This part joins a stand's upright steel column to its heavy flat foot. The column is a tube of 60.3 mm outside diameter with a 3.9 mm wall, square to the foot and on its centre. Its lower end stops 2.6 mm above the foot's top face.

The foot offers six M8 threads on a 110 mm circle, the first on the x axis, and flat steel out to a radius of 110 mm. Cap screws with 13 mm heads go in from above and need room for a key beside the column.

Worst load: a moment of 155 N m at the foot, from a push high on the stand with its arm stretched out. The joint is never opened in use, but the column must come off the foot for transport. It is wiped with disinfectant. 120 a year.

A plain ring does this job: S235 plate, 9.53 mm thick, cut in one go with its bore and six 9 mm holes. The bore is 60.6 mm, so the tube drops in with 0.15 mm all round and is welded. The tube ends 2.6 mm short of the underside, which leaves a recess for weld there without lifting the flange off the foot.

With 155 N m on six screws, the most loaded one pulls 4 × 155 / (6 × 0.11) = 940 N. That force acts 25 mm from the tube and bends its share of the ring, about 32 mm wide, to roughly 50 MPa. This is well under the steel's 235.

The outside diameter of 140 mm leaves 10.5 mm of metal beyond each hole. Between screw head and tube there are 18 mm for the weld bead and the key. Powder coat follows the welding.

The part in CadQuery (millimetres):

```python
"""Column flange."""

import cadquery as cq

FLANGE_D = 140
FLANGE_T = 9.53
FLANGE_PCD = 110
COLUMN_D = 60.3

CLEAR = {2.5: 2.9, 3: 3.4, 4: 4.5, 5: 5.5, 6: 6.6, 8: 9}

flange = (
    cq.Workplane("XY")
    .circle(FLANGE_D / 2)
    .circle(COLUMN_D / 2 + 0.15)
    .polarArray(FLANGE_PCD / 2, 0, 360, 6)
    .circle(CLEAR[8] / 2)
    .extrude(FLANGE_T)
)

result = flange
```
